- Carries the brand mark on a gold-look keyring: a flat field of 8 × 4 mm on either side.
- Hangs flat and free from a ring of 0.8 mm wire, 4.8 mm inside.
- A charm hangs next to it, starting 25 mm below the point where the tag is hung; the two should not overlap.
- Snags now and then: 10 N pull at the wire.
- Lives among keys and fabric, in rain and sweat, and is handled often.
- 20,000 a year, at low cost.

A flat piece with one hole, in this number, is a stamping: pierced and blanked from 0.8 mm brass strip, then polished and gold plated.

The mark sets the outline. A width of 4.6 mm leaves 0.3 mm beside the 4 mm field. A length of 12.5 mm leaves 10.1 mm below the hole for the 8 mm one, and the tag ends well above the charm.

The hole is 1.5 mm, wider than the strip is thick, so the punch survives, and loose on the 0.8 mm wire. Its centre is 1.6 mm from the top, which leaves 0.85 mm of metal above it, just over one thickness, so that piercing doesn't bulge the edge. A 10 N snag shears two such lands: 10 / (2 × 0.85 × 0.8) = 7 MPa.

The top corners are rounded to 1.8 mm and the lower ones to 0.5 mm, so none catches cloth.

CAD program (OpenSCAD, mm):

```openscad
// Tag.

$fn = 96;

TAG_L = 12.5;
TAG_W = 4.6;
TAG_T = 0.8;
TAG_SHOULDER_R = 1.8;
TAG_CORNER_R = 0.5;
TAG_HOLE = 1.5;
TAG_HOLE_DOWN = 1.6;

module outline() {
    hull()
        for (side = [-1, 1]) {
            translate([side * (TAG_W / 2 - TAG_SHOULDER_R), TAG_HOLE_DOWN - TAG_SHOULDER_R])
                circle(r = TAG_SHOULDER_R);
            translate([side * (TAG_W / 2 - TAG_CORNER_R), TAG_HOLE_DOWN - TAG_L + TAG_CORNER_R])
                circle(r = TAG_CORNER_R);
        }
}

linear_extrude(height = TAG_T, center = true)
    difference() {
        outline();
        circle(d = TAG_HOLE);
    }
```
